- Joins two rotor cages to the deck at each corner of a floating drone. 80 a year.
- Datum: the craft's middle and the floor's top. Sizes are for one cage; the other mirrors it in the corner's diagonal.
- The box wall's outer face is at y = 136 mm. The deck ends at a 220 mm radius.
- M3 threads under the 2 mm floor at (60, 145) and (110, 145).
- The cage leans 45 degrees. Its lower flank runs from y 161.3, height 13 mm, to y 168.4, height 6 mm; there its underside turns off square, upward and outward.
- M3 inserts in that flank at x = 78.5 and 126.5 mm, square to it, 5.5 mm above its lower edge.
- Higher up, a gusset, a strap and a brace tie the corner's two cages to each other, and a plate ties each to the next cage along its side.
- Load: 110 N upward at the cage's outer edge, y = 302 mm. Wet.
- The bracket and its two cages may be joined before they go on the deck.

Each cage offers a square edge, so the bracket gives it a V to rest in: a sloping seat 10 mm wide against the flank and a 5 mm lip under the cage. The V sets the 45 degrees and carries the cage's weight, while an upward pull goes through the screws. They can't hold its tilt alone: 110 N x 141 mm about the seat's upper edge, only 4.5 mm from the screws, would load each with about 1.7 kN, more than an M3 insert in nylon can be trusted with. The ties between the cages must take the tilt, so nobody lifts the craft by a cage until they are all on.

Those screws run square to the flank, up from below. Their heads sink into 7.6 mm bores that open at the bottom, and each clamps 6 mm of nylon. So the cages are fitted before the bracket meets the deck.

The L shape puts four hold-down screws far apart. Tilting about the far end of the L, 110 N x 254 mm loads the two nearest with about 120 N each, some 4 MPa under a 7 mm washer.

It is sintered in PA12, 19 mm high, with 2.2 mm walls and solid posts at the screws. The hollow opens downward, so that the powder falls out. The bracket clears the box by 0.3 mm, and its corner is cut off at the deck's edge.

CAD program (build123d, mm):

```python
"""Root bracket. Carries both guards of a corner on V seats. z = 0 lies 98 mm below the floor's top."""

import math
from build123d import *

PLATE = 2
COARSE = {2: 2.6, 2.5: 3.1, 3: 3.6}
CAPTIVE_WASHER = {2.5: 6, 3: 7}
FLOAT_H = 90
SADDLE_H = 6
DECK_R = 220
DECK_Z = FLOAT_H + SADDLE_H
FLOOR_Z = DECK_Z + PLATE
BOX_HALF = 136
TILT, ROTOR_X, ROTOR_Y, ROTOR_Z = 45, 112.5, 222.5, 183.5
GUARD_H = 18
GUARD_BEVEL = 8
GUARD_V = 94.5
ROOT_FROM, ROOT_H, ROOT_WALL, ROOT_LIP, ROOT_PLAY = 48, 19, 2.2, 5, 0.3
ROOT_HOLD_Y, ROOT_HOLD_X = 145, (60, 110)
ROOT_SCREW_U, ROOT_SCREW_W, ROOT_GRIP = (-34, 14), -12.5, 6
PRINT_PLAY = 0.3
UP = (Align.CENTER, Align.CENTER, Align.MIN)


def polar(radius, angle, z=0):
    return Vector(radius * math.cos(math.radians(angle)), radius * math.sin(math.radians(angle)), z)


def spot(point, way):
    """A place at point whose z axis points along way."""
    return Location(Plane(origin=point, z_dir=way))


SLOPE = Pos(0, ROTOR_Y, ROTOR_Z) * Rot(TILT, 0, 0)
GUARD = Plane(SLOPE * Pos(ROTOR_X, 0, 0))  # the right guard of the rear side
ROOT_SEATS = [spot((u, -GUARD_V, ROOT_SCREW_W), (0, -1, 0)) for u in ROOT_SCREW_U]


def span(x0, x1, y0, y1, radius, mode=Mode.ADD):
    with Locations(((x0 + x1) / 2, (y0 + y1) / 2)):
        RectangleRounded(x1 - x0, y1 - y0, radius, mode=mode)


def outline(*points, mode=Mode.ADD):
    """A polygon through the points, whichever way they run."""
    turn = sum(a[0] * b[1] - a[1] * b[0] for a, b in zip(points, (*points[1:], points[0])))
    Polygon(*(points if turn > 0 else points[::-1]), align=None, mode=mode)


inner, top = BOX_HALF + ROOT_PLAY, FLOOR_Z + ROOT_H
crest, root, lip = (GUARD.from_local_coords((0, v, w)) for v, w in ((-GUARD_V, -GUARD_BEVEL), (-GUARD_V, -GUARD_H), (ROOT_LIP - GUARD_V, -GUARD_H)))
diagonal = Plane((0, 0, 0), z_dir=(1, -1, 0))
screws = [Location(GUARD) * seat for seat in ROOT_SEATS]
with BuildPart() as bracket:
    with BuildSketch(Plane.YZ.offset(ROOT_FROM)):
        outline((inner, FLOOR_Z), (lip.Y, FLOOR_Z), (lip.Y, lip.Z), (root.Y, root.Z), (crest.Y, crest.Z), (crest.Y, top), (inner, top))
    extrude(amount=lip.Y - ROOT_FROM)
    with BuildSketch(Plane.XY.offset(FLOOR_Z)):  # hollow from below
        span(ROOT_FROM + ROOT_WALL, lip.Y, inner + ROOT_WALL, crest.Y - ROOT_WALL, 2)
        with Locations(*[(x, ROOT_HOLD_Y) for x in ROOT_HOLD_X]):
            Circle(4, mode=Mode.SUBTRACT)
        with Locations(*[(screw.position.X, crest.Y) for screw in screws]):
            Rectangle(11, 22, mode=Mode.SUBTRACT)
    extrude(amount=ROOT_H - ROOT_WALL, mode=Mode.SUBTRACT)
    with Locations(*[(x, ROOT_HOLD_Y, FLOOR_Z) for x in ROOT_HOLD_X]):
        Cylinder(COARSE[3] / 2, ROOT_H, align=UP, mode=Mode.SUBTRACT)
    with Locations(*screws):
        Cylinder(COARSE[3] / 2, ROOT_GRIP, align=UP, mode=Mode.SUBTRACT)
    with Locations(*[screw * Pos(0, 0, ROOT_GRIP) for screw in screws]):
        Cylinder(CAPTIVE_WASHER[3] / 2 + PRINT_PLAY, 14, align=UP, mode=Mode.SUBTRACT)
    split(bisect_by=Plane((polar(DECK_R, 45)), z_dir=(1, 1, 0)), keep=Keep.BOTTOM)
    split(bisect_by=diagonal, keep=Keep.BOTTOM)
    mirror(about=diagonal)

result = bracket.part
```
